- Collects the torque of three first-stage planets and hands it to three second-stage planets, inside a tightening spindle's gearbox.
- Datum: rear face of the first planets, forward positive. These are 7.2 mm wide and turn on 3 x 12 mm hardened dowels, 7.8 mm off the axis.
- The motor's pinion ends at 7.0 mm.
- Second planets: 21 teeth, module 0.4, 20°, also 7.8 mm off the axis, at 21.5 to 35.7 mm.
- The output carrier's rear face is at 14.1 mm, with an 8.6 mm bore reaching to 36.5 mm. A loose 1 mm washer, 9 mm bore, runs between the two carriers and needs centring.
- Surrounding ring teeth: 23.3 mm over the tips.
- 3.3 Nm peak, 4,330 rpm, greased.
- Quantity: 1,000 yearly.

Flange and second pinion are one piece, which spares a joint at the slim neck between them. The part has no bearing: three planets at each end centre it, and the 22.6 mm flange clears the ring teeth by 0.35 mm.

The flange is 5.5 mm thick. The dowels press into 2.98 mm holes, 4.6 mm deep, and stand out 7.4 mm for the 7.2 mm planets. Vents of 2 mm let air escape. At peak each dowel carries 3.3 / 3 / 0.0078 = 141 N, about 220 MPa in bending.

An 8.8 mm spigot centres the washer. Then comes a 6 mm neck, with 78 MPa of torsion, and 18 teeth 14.2 mm long. From flange to teeth is 8.6 mm, so they need a fine-pitch hob of 16 mm diameter; a 20 mm one would hit the flange.

16MnCr5 is turned, hobbed and case-hardened. The teeth aren't ground afterwards: a wheel over 17 mm would hit the flange too.

The part in CadQuery (millimetres):

```python
"""First carrier. z = 0 is the flange's rear face, 7.4 mm forward of the brief's datum; z points forward."""

import math
import cadquery as cq


def start(steps, index):
    """Where that step begins."""
    return sum(step[1] for step in steps[:index])


def length(steps):
    return start(steps, len(steps))


EDGE = 0.3  # lead-in chamfer
PIN_PRESS = 0.02
MODULE, SUN_TEETH, PLANET_TEETH, PLANETS, BACKLASH = 0.4, 18, 21, 3, 0.04
ORBIT = MODULE * (SUN_TEETH + PLANET_TEETH) / 2
SUN_D, PLANET_D = MODULE * (SUN_TEETH + 2), MODULE * (PLANET_TEETH + 2)
FIRST_PLANET = [(PLANET_D, 7.2)]
PIN_D = 3
FIRST_PIN_LEN = 12
PIN_HOLE_D = PIN_D - PIN_PRESS
PIN_VENT_D = 2
FIRST_CARRIER = [(22.6, 5.5), (8.8, 1.1), (6, 7.5), (SUN_D, 14.2)]  # flange, spigot of the middle washer, run-out of the hob, teeth
FIRST_PIN_DEPTH = FIRST_PIN_LEN - length(FIRST_PLANET) - 0.2


def polar(radius, degrees):
    return radius * math.cos(math.radians(degrees)), radius * math.sin(math.radians(degrees))


def flanks(module, teeth, root, tip, thinner):
    """The two 20 degree involute flanks of each tooth, from root to tip; the first tooth lies on +x."""
    base, involute = module * teeth / 2 * math.cos(math.radians(20)), lambda a: math.tan(a) - a
    radii = [root] + [base + (tip - base) * k for k in (0, 0.55, 1)]
    half = [math.degrees((math.pi / 2 - thinner / module) / teeth + involute(math.radians(20)) - involute(math.acos(min(base / r, 1)))) for r in radii]
    return [[[polar(r, 360 * n / teeth + side * a) for r, a in zip(radii, half)] for side in (-1, 1)] for n in range(teeth)]


def tooth_gaps(module, teeth, backlash, z, width):
    """What the hob takes off a blank."""
    pitch_r = module * teeth / 2
    gaps = cq.Workplane("XY", origin=(0, 0, z)).circle(pitch_r + 2 * module)
    sides = flanks(module, teeth, pitch_r - 1.25 * module, pitch_r + 1.1 * module, backlash)
    for n, (up, down) in enumerate(sides):
        gaps = gaps.lineTo(*up[0]) if n else gaps.moveTo(*up[0])
        gaps = (
            gaps.lineTo(*up[1])
            .threePointArc(up[2], up[3])
            .lineTo(*down[3])
            .threePointArc(down[2], down[1])
            .lineTo(*down[0])
        )
    return gaps.close().extrude(width)


DOWN = cq.Plane(origin=(0, 0, 0), xDir=(1, 0, 0), normal=(0, 0, -1))  # a rear face; mirrors y

(flange_d, flange_len), (spigot_d, spigot_len), (runout_d, runout_len), (teeth_d, teeth_len) = FIRST_CARRIER

carrier = (
    cq.Workplane("XY")
    .circle(flange_d / 2).extrude(flange_len)
    .edges("%CIRCLE").chamfer(EDGE)
    .faces(">Z").workplane().circle(spigot_d / 2).extrude(spigot_len)
    .faces(">Z").edges().chamfer(EDGE)
    .faces(">Z").workplane().circle(runout_d / 2).extrude(runout_len)
    .faces(">Z").workplane().circle(teeth_d / 2).extrude(teeth_len)
    .faces(">Z").edges().chamfer(EDGE)
    .cut(tooth_gaps(MODULE, SUN_TEETH, BACKLASH, start(FIRST_CARRIER, 3), teeth_len))
)

result = (
    carrier.copyWorkplane(cq.Workplane(DOWN))
    .polarArray(ORBIT, 0, 360, PLANETS)
    .cskHole(PIN_HOLE_D, PIN_HOLE_D + 2 * EDGE, 90, FIRST_PIN_DEPTH)
    .polarArray(ORBIT, 0, 360, PLANETS)
    .hole(PIN_VENT_D, flange_len)
)
```
